Design the insulating body of a screened RJ45 jack, 240,000 a year, soldered near other parts on a 1.6 mm circuit board. From the jack's face and the board's top, the plug needs a mouth of 11.9 x 6.8 mm starting 3.7 mm up, latch slots 6.3 and 4.06 mm wide, a catch 2.4 mm back that holds 50 N and a stop 8.5 mm back; eight spring contacts 0.45 mm wide at 1.02 mm pitch have their tips 2.5 mm back and 3.15 mm up, and move down 0.6 mm. Their carrier, 9.8 mm wide with wings to 11.7 mm, 1.7 mm high and 4.5 mm long, enters from the rear and ends 17.3 mm back; a 0.25 mm metal screen wraps the body within 16.7 x 15.1 x 17.9 mm, with a 2.2 mm wide finger, centred 6.4 mm up, inside each side of the mouth. The board offers 2.5 mm holes at ±5.7 mm, 6 mm back, and the 1.2 mm front panel stands before the lowest 2.2 mm.

The plug's latch decides how this body is moulded. It springs up behind two shoulders beside the 4.06 mm slot, each (6.3 - 4.06) / 2 = 1.12 mm wide. A core from the front and one from the rear meet at that catch face, so no side core is needed. Drafts of half a degree open the mouth towards the front, and it keeps its full size at the stop.

The material is flame-retardant PA6, which can be heat staked: two 2.4 mm pegs pass through the board, and their ends are then staked into heads 4 mm wide and 1.2 mm high. Moulded heads would be 1.5 mm too wide for the 2.5 mm holes, so the pegs are moulded straight. With a 0.3 mm chamfer round its rim, a head holds 14.5 mm³, and a peg's section is 4.52 mm², which takes 14.5 / 4.52 = 3.2 mm of peg. The chamfer that leads the tip into its hole takes away 0.3 mm³, or 0.1 mm of length, so each peg stands 3.3 mm out below the board.

Under a 50 N pull the pegs see 50 / 9.05 = 5.5 MPa in shear. The plug pulls 7.1 mm above the board, and the pegs sit 6 - 1.6 = 4.4 mm behind the edge over which the jack tries to tip forward, so they also see 50 x 7.1 / 4.4 = 81 N, or 81 / 9.05 = 9.0 MPa, in tension. Together that makes √(9.0² + 3 x 5.5²) = 13 MPa, while moist PA6 yields at some 40 MPa.

Below the mouth, a comb with 0.56 mm slots leaves each contact tip about 0.05 mm a side, so tips cannot touch. The slots flare to 0.8 mm at the rear, where the contacts enter. Grooves beside the mouth give the screen's fingers room, and the lower front is set back 1.6 mm to clear the panel.

The model, in CadQuery:

```python
"""Jack housing as moulded, with straight pegs that are heat staked under the board."""

from math import radians, tan
import cadquery as cq

BOARD_T = 1.6
JACK_W, JACK_H, NOSE_Z = 16.7, 15.1, 2.7
MOUTH_W, MOUTH_H, MOUTH_Z = 11.9, 6.8, 3.7
SHOULDER_W, SHOULDER_Z, LATCH_W, LATCH_Z = 6.3, 12.2, 4.06, 13.8
CATCH_Y, STOP_Y, PIN_PITCH = 2.4, 8.5, 1.02
JACK_D, NOSE_D, DRAFT, CORNER = 17.6, 1.6, 0.5, 0.3
CHANNEL_W, CHANNEL_Z, LEDGE = 6.6, (8.5, 13.9), 1  # room for the plug's nose and latch
ROOM_W, ROOM_Z, WALL_Y, ARCHWAY_W, ARCHWAY_Z = 10, (0.8, 3.95), 10.4, 8.8, 7  # room for the contacts, and their way through the stop wall
COMB_Y, COMB_SLOT, COMB_MOUTH, COMB_LEAD = (2.3, 4.1), 0.56, 0.8, 0.4
CARRIER_Y = 12.8
CARRIER_H = 1.7
CARRIER_PLAY = 0.1
PEG_D = 2.4
PEG_X = 5.7
PEG_Y = 6
PEG_OUT = 3.3  # below the board, to be staked into a head 4 wide and 1.2 high
SHIELD_T, SHIELD_R, PLAY = 0.25, 0.5, 0.05
FINGER_W = 2.2
FINGER_Z = 6.4
FINGER_X = 6.2
HOUSING_D = JACK_D - SHIELD_T - PLAY
TIP_Z = 3.15


def row(count, pitch):
    return [(i - (count - 1) / 2) * pitch for i in range(count)]


PIN_X = row(8, -PIN_PITCH)  # pins 1 to 8


def across(y, way=1):
    """The upright sketch plane at y, facing the rear, or the front if way is -1."""
    return cq.Plane(origin=(0, y, 0), xDir=(-way, 0, 0), normal=(0, way, 0))


def band(plane, width, low, high):
    """A rectangle on an upright plane, between two heights."""
    return cq.Workplane(plane).center(0, (low + high) / 2).rect(width, high - low)


def rounded(width, height, radius):
    """A rectangle with rounded corners."""
    return cq.Sketch().rect(width, height).vertices().fillet(radius)


def plug_room():
    """What is hollow in the jack housing from the front: mouth, finger grooves, latch slots."""
    depth = STOP_Y - SHIELD_T
    grow = 2 * depth * tan(radians(DRAFT))  # the mouth has its size at the far end
    room = cq.Workplane()
    for width, height, z in ((MOUTH_W + grow, MOUTH_H + grow, MOUTH_Z + MOUTH_H / 2),
                             (2 * (FINGER_X + SHIELD_R + SHIELD_T), FINGER_W + 2 * SHIELD_R, FINGER_Z)):
        room = room.union(
            cq.Workplane(across(SHIELD_T))
            .center(0, z)
            .placeSketch(rounded(width, height, CORNER / 2))
            .extrude(depth, taper=DRAFT)
        )
    for width, high in (SHOULDER_W, SHOULDER_Z), (LATCH_W, LATCH_Z):
        room = room.union(band(across(SHIELD_T), width, FINGER_Z, high).extrude(CATCH_Y - SHIELD_T))
    return room


def rear_room():
    """What is hollow in the jack housing from the rear."""
    roof = CHANNEL_Z[1]
    room = cq.Workplane()
    for width, low, high, front in (
        (MOUTH_W, MOUTH_Z + MOUTH_H + LEDGE, roof, CATCH_Y),  # behind the catch
        (CHANNEL_W, *CHANNEL_Z, CATCH_Y),  # the latch's channel
        (MOUTH_W, ROOM_Z[1], roof, WALL_Y),  # behind the stop wall
        (ROOM_W, *ROOM_Z, COMB_Y[1]),  # the contacts' room
        (ARCHWAY_W, TIP_Z, ARCHWAY_Z, COMB_Y[1]),  # their way through the wall
        (ROOM_W, -LEDGE, roof, WALL_Y),  # the carrier's seat
        (MOUTH_W, ROOM_Z[0], CARRIER_H + CARRIER_PLAY, CARRIER_Y),  # and its guides
    ):
        room = room.union(
            cq.Workplane(across(HOUSING_D, -1))
            .center(0, (low + high) / 2)
            .placeSketch(rounded(width, high - low, CORNER))
            .extrude(HOUSING_D - front, taper=DRAFT)
        )
    # the comb, whose flared slots guide the contacts' tips
    flank = [(COMB_SLOT / 2, COMB_Y[0]), (COMB_SLOT / 2, COMB_Y[1] - COMB_LEAD), (COMB_MOUTH / 2, COMB_Y[1])]
    outline = [*flank, *[(-u, v) for u, v in reversed(flank)]]
    comb = cq.Workplane("XY", origin=(0, 0, ROOM_Z[0] + HOUSING_D * tan(radians(DRAFT))))
    for x in PIN_X:
        comb = comb.polyline([(x + u, v) for u, v in outline]).close()
    return room.union(comb.extrude(MOUTH_Z - ROOM_Z[0] - CORNER / 2))


wrap = SHIELD_T + PLAY
# drafted both ways from the parting through the pegs
housing = cq.Workplane()
for way, length in (-1, PEG_Y - SHIELD_T), (1, HOUSING_D - PEG_Y):
    housing = housing.union(
        band(across(PEG_Y, way), JACK_W - 2 * wrap, 0, JACK_H - wrap).extrude(length, taper=DRAFT)
    )
housing = housing.faces("<Y").edges().chamfer(CORNER)
housing = housing.faces(">Y").edges(">Z").chamfer(CORNER)

# the nose stands in the panel's window
housing = housing.cut(band(across(0), JACK_W, 0, NOSE_Z).extrude(NOSE_D))

peg_points = [(x, PEG_Y) for x in (-PEG_X, PEG_X)]
pegs = (
    cq.Workplane("XY", origin=(0, 0, -BOARD_T - PEG_OUT))
    .pushPoints(peg_points)
    .circle(PEG_D / 2)
    .extrude(PEG_OUT + BOARD_T + ROOM_Z[0] / 2)
)
housing = housing.union(pegs).faces("<Z").edges().chamfer(CORNER)

result = housing.cut(plug_room()).cut(rear_room())
```
